A long hydraulic cylinder lies level inside a lift's runway. A pin holds its closed end. This part supports the barrel near its other end.

- Barrel: 84 mm in diameter, with its axis 59 mm above a flat steel strip. The strip is 40 mm wide and crosses under the barrel at right angles.
- The part is fixed to the strip for good. Strip and part are taken away downward together when the cylinder has to come out.
- A 13 mm hose runs beside the barrel, level with its axis and 61 mm from it.
- Load: 250 N down. The barrel barely moves, but it mustn't roll sideways off its support.
- Splashed by tyres; oil mist.
- 1,000 a year.

The support has to come away downward, so it can't close round the barrel. I use an upright plate with a round notch that is open at the top.

The plate is 100 mm wide and 45 mm high, cut from 8 mm S235. Its notch has a radius of 42.2 mm, which gives the barrel 0.2 mm of play. The horns end 14 mm below the barrel's axis. They embrace about 140 degrees of it, enough to stop it rolling off, and still let the plate drop clear. Under the notch 16.8 mm of steel remains, far more than 250 N needs.

At 50 mm to each side, the horns stay about 11 mm away from the hose. Its straight lower edge runs along the strip and is welded there. Laser cutting makes the outline in one pass, tumbling takes off the burr that would scratch the barrel, and powder coat follows welding.

The part in OpenSCAD (millimetres):

```openscad
// Cradle.

$fn = 192;

BASE_T = 10;
BEAM_H = 150;
BEAM_TOP = BASE_T + BEAM_H;
RUNWAY_H = 130;
DECK_T = 5;
END_T = 12;
DECK_Z = BEAM_TOP + END_T;  // underside of the deck
UNDER_Z = DECK_Z + DECK_T - RUNWAY_H;
CRADLE_T = 8;
BARREL_D = 84;
RAM_Z = 106;

module barrel() {
    cylinder(h = 2 * CRADLE_T, r = BARREL_D / 2 + 0.2, center = true);
}

module cradle() {
    difference() {
        translate([-50, UNDER_Z - RAM_Z, -CRADLE_T / 2])
            cube([100, 45, CRADLE_T]);
        barrel();
    }
}

cradle();
```
